This is the fixed outer member of a trailer's powered screw jack. Heights are from its lower end.

- Passes through a frame hole made for a 57 mm tube; a mounting plate is fixed round it with its underside at 180 mm.
- A 51 mm round leg slides inside. Retracted, the leg's top is at 563 mm; it travels 457 mm down and must still overlap by 80 mm.
- Three keys, 5 mm wide and 13 mm long with round ends, stand 2.9 mm into the bore on the front line, centred at 14, 32.5 and 51 mm.
- A bearing seat closes the top and pulls up with 15.6 kN; its 51.7 mm spigot, 21 mm long under a 57 mm lip, ends at 601 mm.
- Two opposed M8 bolts enter that seat 14 mm below the tube's top, 98 degrees anticlockwise from the keys, seen from above.
- Rain and road salt. 30,000 a year.

The hole sets the outside at 57 mm, and a stock S355 tube with a 2.5 mm wall leaves a 52 mm bore, 0.5 mm a side round the leg. The seat's spigot sets the length at 601 + 21 = 622 mm, and 106 mm of overlap remains at full stroke.

The load pulls on the wall between seat and plate. At the two 9 mm bolt holes 383 mm² remains, so the stress is 15,600 / 383 = 41 MPa.

I cut three 13 x 5 mm slots through the front wall. The keys can then be set to depth from inside and plug-welded from outside, and 5.5 mm of wall stays between slots. The top outer edge has a 1.5 mm bevel, which forms half of the V for the seat's weld.

The tube is sawn, faced to length so that the bearing sits square, then slotted and drilled. Powder coat follows welding, with the bore masked.

CAD program (OpenSCAD, mm):

```openscad
// Outer tube.

$fn = 96;

OUTER_D = 57;  // fits the standard 2-1/4 in A-frame hole
OUTER_WALL = 2.5;
OUTER_Z = 186;
OUTER_L = 622;
KEYS = 3;
KEY_FIRST = 14;
KEY_PITCH = 18.5;
KEY_L = 13;
KEY_D = 5;
SEAT_H = 25;
SEAT_LIP = 4;
BEVEL = 1.5;
BOLT_D = 8;
BOLT_UP = 7;
SEAT_TOP_Z = OUTER_Z + OUTER_L + SEAT_LIP;
SEAT_Z = SEAT_TOP_Z - SEAT_H;
BOLT_Z = SEAT_Z + BOLT_UP;
TRAIN_ANGLE = 8;

// A hole along x, turned about z.
module cross_hole(d, z, start = -50, end = 50, turn = 0) {
    rotate([0, 0, turn])
        translate([start, 0, z])
            rotate([0, 90, 0])
                cylinder(d = d, h = end - start);
}

KEYS_AT = [for (k = [0 : KEYS - 1]) KEY_FIRST + k * KEY_PITCH];

module tube() {
    rotate_extrude()
        polygon([
            [OUTER_D / 2 - OUTER_WALL, 0],
            [OUTER_D / 2, 0],
            [OUTER_D / 2, OUTER_L - BEVEL],
            [OUTER_D / 2 - BEVEL, OUTER_L],
            [OUTER_D / 2 - OUTER_WALL, OUTER_L]
        ]);
}

module keys() {
    rotate([90, 0, 0])
        linear_extrude(OUTER_D)
            for (z = KEYS_AT)
                hull()
                    for (end = [-1, 1])
                        translate([0, z + end * (KEY_L - KEY_D) / 2])
                            circle(d = KEY_D);
}

difference() {
    tube();
    cross_hole(BOLT_D + 1, BOLT_Z - OUTER_Z, turn = TRAIN_ANGLE);
    keys();
}
```
